- Keeps a drone motor's shaft from dropping out of its upper bearing.
- Datum: the bearing's upper face, z = 0.
- Bearing: inner ring 6 mm bore and 8.9 mm outside; outer ring 9.4 mm inside, standing still.
- The shaft, 6 mm across, ends at z = -0.5 and has an M3 thread 8.5 mm deep.
- An M3 × 8 button-head screw, head 5.7 mm across and 1.65 mm high, goes into it.
- A circuit board lies at z = 5.5.
- Loads: about 1.5 kN of screw clamp, 20 N of bearing preload; up to 4,600 rpm.
- Damp air. 400 a year.

The screw's head is 5.7 mm across and would pass through the ring's 6 mm bore, so it needs a washer that reaches the ring. Mine is 8.5 mm across: it sits on the inner ring and stays clear of the outer one.

The hole is 3.2 mm, for the screw only. The shaft ends half a millimetre low, so the collar presses on the ring and never on the shaft. At 2 mm thick it leaves 5.5 mm of screw in the shaft, and collar and head together end 1.85 mm under the board.

It is turned from 303 stainless bar. The face that bears on the ring is faced square, and the other side has a 0.3 mm chamfer, which also shows the fitter which way it goes.

The part in FreeCAD (millimetres):

```python
"""Shaft collar."""

import FreeCAD as App
import Part
from FreeCAD import Vector

COLLAR_D = 8.5
COLLAR_T = 2
COLLAR_OUT = [(COLLAR_D / 2, 0), (COLLAR_D / 2, COLLAR_T - 0.3), (COLLAR_D / 2 - 0.3, COLLAR_T)]
COLLAR_IN = [(1.6, 0), (1.6, COLLAR_T)]


def half_section(outside, inside):
    """The closed half section of a turned piece, with its chamfers cut."""
    points = [Vector(r, 0, z) for r, z in [*outside, *reversed(inside)]]
    return Part.Face(Part.makePolygon([*points, points[0]]))


piece = half_section(COLLAR_OUT, COLLAR_IN).revolve(Vector(0, 0, 0), Vector(0, 0, 1), 360)

result = piece
Part.show(result)
```
